A radio receiver has to sit on the front of a transport robot's deck, in a corner that is already crowded. This part holds it.

Datum: middle of the deck's front member, which is 80 mm high; x to the robot's left, y up.
- The member's face has two slots at y = ±20, 8.2 mm wide at the mouth with 4 mm lips. M8 nuts can stand at x = -183.
- The receiver is 22 wide, 34 high and 70 mm deep, weighs 45 g, and is centred at x = -218, y = 20. It has two M3 threads in its back, 8 mm deep, at ±5 mm in x.
- A damper's backing plate covers everything from x = -210 outward below y = 0, and from x = -235 outward above it.
- A strap anchor begins at x = -157.
- Rain, jolts; 30 a year.

The receiver sits above one corner of the damper's plate, so the holder becomes an upside-down L. An upright strip, 28 mm wide from x = -197 to -169, takes both M8 screws, and two screws keep it from turning. An arm at the top reaches out to x = -231. That leaves 13 mm to the damper's plate beside the strip, 4 mm at the arm's end and 2 mm under it.

The M3 screws come from behind. Their holes lie at y = 20, in line with the slot, so the 3 mm heads disappear between its lips and the plate still lies flat on the member.

Flat 4 mm 6061-T6 is ample for 45 g and leaves 6 mm of an M3 × 10 screw in the receiver. One laser cut makes outline and holes; the part is then tumbled and anodised.

The model, in CadQuery:

```python
"""Receiver plate."""

import cadquery as cq

CLEAR = {2.5: 2.9, 3: 3.4, 4: 4.5, 5: 5.5, 6: 6.6, 8: 9, 10: 10.5}
GRID = 40
HALF = GRID / 2
RECEIVER_X, RECEIVER, RECEIVER_BOLT_X, RECEIVER_PLATE_T = -218, (22, 34, 70), -183, 4


def plate(outline, thickness, holes):
    """A flat piece on z = 0. holes: {diameter: [(x, y), ...]}."""
    part = cq.Workplane("XY").placeSketch(outline).extrude(thickness)
    for d, spots in holes.items():
        part = part.faces(">Z").workplane(origin=(0, 0, 0)).pushPoints(spots).hole(d)
    return part


def rounded_outline(corners, radius):
    return cq.Sketch().polygon([*corners, corners[0]]).vertices().fillet(radius).reset()


RECEIVER_SCREWS = [(RECEIVER_X + x, HALF) for x in (-5, 5)]


def make_receiver_plate():
    left, inner, right = RECEIVER_X - RECEIVER[0] / 2 - 2, RECEIVER_BOLT_X - 14, RECEIVER_BOLT_X + 14
    outline = rounded_outline([(inner, 2 - GRID), (right, 2 - GRID), (right, GRID - 2), (left, GRID - 2), (left, 2), (inner, 2)], 2)
    return plate(outline, RECEIVER_PLATE_T, {CLEAR[8]: [(RECEIVER_BOLT_X, y) for y in (-HALF, HALF)], CLEAR[3]: RECEIVER_SCREWS})


result = make_receiver_plate()
```
